The neck tube of a kiosk ends in a 21.92 mm spigot, which must be joined to the head's plate without play, yet come apart with hand tools. The top of the plate on the neck axis is the datum. The plate has M4 clearance holes at ±19, ±9 mm. The spigot stands 40.5 mm above it and has a flat 8.5 mm from the axis and about 14 mm wide, centred 26 mm up. A steel cap, 50 by 20 mm, presses on that flat; its two M5 clearance holes are 17 mm either side of the axis. People will twist the head with 10 N m. Quantity: 100 a year.

The joint needs a close bore and a thread for every screw, so it is a solid block, 50 by 30 by 36 mm, milled from 6061-T6 bar. The bore is reamed to 22 mm, 0.08 mm over the spigot, with a small lead-in at the plate.

From 15 mm up, the side facing the cap is cut back to 7.5 mm from the axis. The spigot's flat, at 8.5 mm, therefore stands 1 mm proud, and the cap bears on it and not on the block. That pushes the spigot against the far side of the bore and takes up the play.

The M5 threads are 13 mm deep. With 3.6 kN in each screw, the cap resists 2 × 3.6 × 6.9 = 50 N m before it lifts. Four blind M4 threads take the plate's screws, 21 mm from the axis: 10 / 0.021 / 4 = 119 N each.

The part in CadQuery (millimetres):

```python
"""Head socket."""

import cadquery as cq

SIDES = (-1, 1)

PITCH = {3: 0.5, 4: 0.7, 5: 0.8, 8: 1.25}
BLIND = {3: (10, 8), 4: (12, 9), 5: (17, 13)}  # drilled and tapped depth of blind holes
LEAD_IN = 0.5
ROD_SEAT_D = 22
ROD_FLAT = 8.5
SOCKET = (50, 30)
HEAD_SOCKET_L = 36
SOCKET_SCREW_PITCH = (38, 18)
CAP_H = 20
CAP_GAP = 1
CAP_SCREW_X = 17
SOCKET_HOLES = [(s * SOCKET_SCREW_PITCH[0] / 2, t * SOCKET_SCREW_PITCH[1] / 2) for s in SIDES for t in SIDES]


def frame(origin, normal):
    return cq.Workplane(cq.Plane(origin=origin, xDir=(1, 0, 0), normal=normal))


def blind_holes(body, face, spots, d):
    """Tapped holes, with the tap drill running on."""
    drilled, tapped = BLIND[d]
    body = body.copyWorkplane(face).pushPoints(spots).hole(d, tapped)
    return body.copyWorkplane(face).pushPoints(spots).hole(d - PITCH[d], drilled)


length = HEAD_SOCKET_L
bottom = frame((0, 0, 0), (0, 0, -1))
cap_seat = frame((0, ROD_FLAT - CAP_GAP, length - CAP_H / 2), (0, 1, 0))

part = (
    cq.Workplane("XY")
    .box(*SOCKET, length, centered=(True, True, False))
    .copyWorkplane(bottom)
    .cskHole(ROD_SEAT_D, ROD_SEAT_D + 2 * LEAD_IN, 90)
)
part = blind_holes(part, bottom, SOCKET_HOLES, 4)
part = part.cut(
    cq.Workplane("XY")
    .box(*SOCKET, length, centered=(True, False, False))
    .translate((0, ROD_FLAT - CAP_GAP, length - CAP_H - CAP_GAP))
)
part = blind_holes(part, cap_seat, [(s * CAP_SCREW_X, 0) for s in SIDES], 5)

result = part
```
